Two of these run the length of a delivery robot's welded frame, one each side, and carry its deck; 50 are needed a year. Measured from the rear end, a cross bar butts on that end, upright posts with a 40 x 25 mm footprint stand under the rail at 285 and 755 mm, and cross members 40 mm high meet its inner side at 285, 755 and 942 mm. Deck supports of 14 mm diameter stand on top at 55, 285, 597 and 925 mm, and the rail ends at 970 mm. Two equipment trays are screwed down on it with M6 at 95, 215, 633 and 838 mm, from above only. The rear spring unit pushes up with 570 N, 20 mm ahead of the rear end, and up to three times that in a knock. It lives in road splash.

The rail is a straight beam with everything welded to its flat sides or its rear end, so I saw it from rectangular steel tube, 40 x 25 x 2 mm, stood on edge. The 25 mm width matches the posts, and the 40 mm height matches the cross members.

The bending moment is greatest at the rear face of the first post, 245 mm from the spring's push: 570 N x 245 mm = 140 N m. The tube's section modulus, with its rounded corners, is about 2,450 mm³, which gives 57 MPa, or 171 in a knock, against a yield of 235. The tray's screw hole at 215 mm is as heavily stressed: it leaves about 1,950 mm³ for 570 N x 195 mm = 111 N m, which is 57 MPa again.

A 2 mm wall is too thin to tap for M6, and nobody can reach a nut inside. So the top wall gets four 9 mm holes for blind rivet nuts, set from above. They go through that wall only, and the lower face stays whole. S235 welds easily, and the frame is powder coated after welding.

The model, in CadQuery:

```python
"""Upper rail. X runs forward, Z up; the model's origin is the middle of the tube, 485 mm ahead of its rear end.

RAIL_X and the nuts' places are measured from the robot's rear axle, which lies 35 mm ahead of that end."""

import cadquery as cq

TUBE_H = 40
TUBE_W = 25
TUBE_WALL = 2
TUBE_R = 3
RAIL_X = (-35, 935)
TRAY_NUT_XS = (60, 180)
POWER_NUT_XS = (598, 803)
RIVET_HOLE = 9


def box_tube(length, w=TUBE_W, h=TUBE_H, wall=TUBE_WALL, r=TUBE_R):
    """Rectangular tube along X, about its middle."""
    outer = cq.Workplane("XY").box(length, w, h).edges("|X").fillet(r)
    inner = cq.Workplane("XY").box(length, w - 2 * wall, h - 2 * wall).edges("|X").fillet(r - wall)
    return outer.cut(inner)


RAIL_MID, RAIL_L = sum(RAIL_X) / 2, RAIL_X[1] - RAIL_X[0]

rail = (
    box_tube(RAIL_L)
    .faces(">Z")
    .workplane(origin=(0, 0, 0))
    .pushPoints([(x - RAIL_MID, 0) for x in TRAY_NUT_XS + POWER_NUT_XS])
    .hole(RIVET_HOLE, TUBE_WALL)
)

result = rail
```
